In a small robot's nose a steering lever turns on an upright 12 mm pin, and this part holds that pin between two folded steel walls 92 ± 0.3 mm apart, with its top 1 mm below the lever. With the pin's axis and that top as datum and y to the rear, M5 screws come through the walls at y = −6 and 14, z = −11; two flanged bushes, 14 mm outside, sit with their middles 20 mm apart. The lever's 16 mm wide neck points to −y and must be stopped at 31.5 degrees each way against 14 N m, the tie rods pull sideways with up to 1,050 N, and 200 are needed a year.

A solid block suits 200 a year, milled from 6061. It is 91.7 mm long, which is also the least that the walls can be apart, and would leave no play between the closest ones. So the drawing must hold the finished length to 91.7 −0.05/−0.15 mm; then the block always slides in by hand. The four screws then draw the walls onto it. Their threads are blind and 11 mm deep.

The block is 23 mm high, which sets the bushes 20 mm apart in one straight 14 mm bore. In y it runs from −16 to 24 and so takes in both screws and stops.

The stops are two 6 mm steel pins in reamed holes, on a radius of 22 mm and 61.5 degrees to each side of −y. The neck meets a pin 19 mm from the axis, so 14 N m makes 735 N. With 12 mm of the pin in the block, the pressure at the hole's mouth peaks at about 65 MPa, which 6061 bears.

The part in build123d (millimetres):

```python
"""Steering bridge. Spans the hull's walls, and holds the horn's bushes and stop pins; z = 0 is its top."""

import math
from build123d import *

LEFT, RIGHT = 1, -1
SIDES = (LEFT, RIGHT)
UP = (0, 0, 1)
DOWN = (0, 0, -1)
LEAD_IN, REAM_STOCK = 0.4, 0.1
TOP = (Align.CENTER, Align.CENTER, Align.MAX)


def both(points):
    """The points, and their mirror images on the right side."""
    return [(s * x, y) for x, y in points for s in SIDES]


def sin(degrees):
    return math.sin(math.radians(degrees))


def cos(degrees):
    return math.cos(math.radians(degrees))


KINGPIN_BUSH, KINGPIN_FLANGE = (12, 14, 5), (18, 1)  # bore, outside and length; their middles are 20 apart
CARRIER_H = 23
CARRIER_BORE = KINGPIN_BUSH[1]
SERVO_Y, HORN_Z = 98, 127
HORN_T = 15
HORN_NECK = 16
BRIDGE_Y, BRIDGE_Z, BRIDGE_SCREWS_Z = (-16, 24), HORN_Z - HORN_T - KINGPIN_FLANGE[1], 100  # front and rear, from the pin's axis; height of its top, and of its screws, above the ground
BRIDGE_SCREWS_Y = (SERVO_Y - 6, SERVO_Y + 14)
BRIDGE_PLAY = 0.15  # at each end, so that the bridge slides in between the hull's folded walls; its screws then draw them in
STOP_PIN, STOP_PIN_R, STOP_PIN_DEPTH, HORN_STOP = (6, 20), 22, 12, 31.5  # two pins in the bridge stop the horn just past full lock
HULL_T = 4
HULL_HALF = 50
BULKHEAD_THREAD = 11


def section(points, plane=Plane.XZ):
    with BuildSketch(plane) as sketch:
        Polygon(*points, align=None)
    return sketch.sketch


def tapped(at, way, d, depth, pitch=None):
    """The section of a blind hole: the thread at its major diameter, then the tap drill and its point."""
    pitch = pitch or PITCH[d]
    core, bottom = (d - pitch) / 2, depth + 3 * pitch
    return section([(0, 0), (d / 2, 0), (d / 2, depth), (core, depth), (core, bottom), (0, bottom + 0.6 * core)], Plane(at, z_dir=way) * Location(Plane.XZ))


def reamed(at, way, d, depth):
    """The section of a blind hole for a dowel: reamed so deep, then the drill and its point."""
    core, bottom = (d - REAM_STOCK) / 2, depth + 1
    return section([(0, 0), (d / 2, 0), (d / 2, depth), (core, depth), (core, bottom), (0, bottom + 0.6 * core)], Plane(at, z_dir=way) * Location(Plane.XZ))


def lead_in(at, way, d):
    """The section of the chamfer at a hole's mouth."""
    return section([(0, 0), (d / 2 + LEAD_IN, 0), (d / 2 - LEAD_IN, 2 * LEAD_IN), (0, 2 * LEAD_IN)], Plane(at, z_dir=way) * Location(Plane.XZ))


PITCH = {3: 0.5, 4: 0.7, 5: 0.8, 6: 1, 8: 1.25}
BULKHEAD_L = 2 * (HULL_HALF - HULL_T)
STOP_PIN_ANGLE = HORN_STOP + math.degrees(math.asin((HORN_NECK + STOP_PIN[0]) / 2 / STOP_PIN_R))
STOP_PINS = both([(STOP_PIN_R * sin(STOP_PIN_ANGLE), -STOP_PIN_R * cos(STOP_PIN_ANGLE))])
BRIDGE_L = BULKHEAD_L - 2 * BRIDGE_PLAY
BRIDGE_HOLES = [((s * BRIDGE_L / 2, y - SERVO_Y, BRIDGE_SCREWS_Z - BRIDGE_Z), (-s, 0, 0)) for s in SIDES for y in BRIDGE_SCREWS_Y]


def bridge_outline():
    with BuildSketch() as outline:
        with Locations((0, sum(BRIDGE_Y) / 2)):
            RectangleRounded(BRIDGE_L, BRIDGE_Y[1] - BRIDGE_Y[0], 6)
    return outline.sketch


with BuildPart() as bridge:
    extrude(bridge_outline(), -CARRIER_H)
    Cylinder(CARRIER_BORE / 2, CARRIER_H, align=TOP, mode=Mode.SUBTRACT)
    for at, way in (((0, 0, 0), DOWN), ((0, 0, -CARRIER_H), UP)):
        revolve(lead_in(at, way, CARRIER_BORE), Axis.Z, mode=Mode.SUBTRACT)
    for at in STOP_PINS:
        revolve(reamed(at, DOWN, STOP_PIN[0], STOP_PIN_DEPTH), Axis(at, DOWN), mode=Mode.SUBTRACT)
    for at, way in BRIDGE_HOLES:
        revolve(tapped(at, way, 5, BULKHEAD_THREAD), Axis(at, way), mode=Mode.SUBTRACT)

result = bridge.part
```
